Each grating leaf has one of these along either edge. It carries load over the pit and also joins the leaf to its hinge rod, 12 mm in diameter.

Measure from the rod's axis. The rim, with which the leaf must be flush, is 12 mm above. The frame's ledge, on which the leaf rests, is 15 mm below. The rear wall is 19 mm behind and the front wall 495 mm forward. The leaf's end bars meet this piece at 18 to 23 mm and 486 to 491 mm forward. The leaf swings up through 117 degrees, and the rod can shift 1.5 mm.

A wheel puts up to 1.2 kN on it, over 100 mm at the middle of a 468 mm span. Open, the rod holds it down with 2.2 kN. Outdoors and wet; 4,000 a year.

Beam and hinge ear are one piece, so no joint between them has to carry the hinge load. It is laser-cut from 5 mm S355 plate, hole included.

The bar fills the full 27 mm from ledge to rim. Its modulus is 5 x 27²/6 = 607 mm³, and the wheel gives 1200 x (468/4 - 100/8) / 607 = 207 MPa.

At the rear it ends as an ear of 12 mm radius round the axis. That is flush with the rim and 3 mm above the ledge, so it turns clear even when the rod has dropped 1.5 mm. The lower edge slopes up from the rear end bar to the ear. The hole is 12.3 mm, an easy push fit for a rod that is then welded in. The metal round it is 5.85 mm wide: 2200/(2 x 5.85 x 5) = 38 MPa. It is galvanized with the finished leaf.

The part in CadQuery (millimetres):

```python
"""Side bar. Origin on the rod axis, round which the bar ends as an ear."""

import cadquery as cq

SIZE = 520
HEIGHT = 30
SHEET = 3
GAP = 4  # beside and in front of each leaf
FLAT_T = 5  # plate thickness
ROD_SET = 22
BAND_SET = 18  # rod axis to the rear end bar
EAR_R = 12  # also the rod's depth under the rim; the ear turns clear of the ledge
EAR_HOLE = 12.3
HALF = SIZE / 2
INSIDE = HALF - SHEET
ROD_Y = HALF - ROD_SET
ROD_Z = HEIGHT - EAR_R
SEAT = SHEET - ROD_Z  # the ledge's top, from the rod axis
REACH = ROD_Y + INSIDE - GAP  # rod axis to the leaf's free end

bar = (
    cq.Workplane("YZ")
    .moveTo(0, EAR_R)
    .lineTo(-REACH, EAR_R)
    .lineTo(-REACH, SEAT)
    .lineTo(-BAND_SET, SEAT)
    .lineTo(0, -EAR_R)
    .threePointArc((EAR_R, 0), (0, EAR_R))
    .close()
    .moveTo(0, 0)
    .circle(EAR_HOLE / 2)
    .extrude(FLAT_T / 2, both=True)
)

result = bar
```
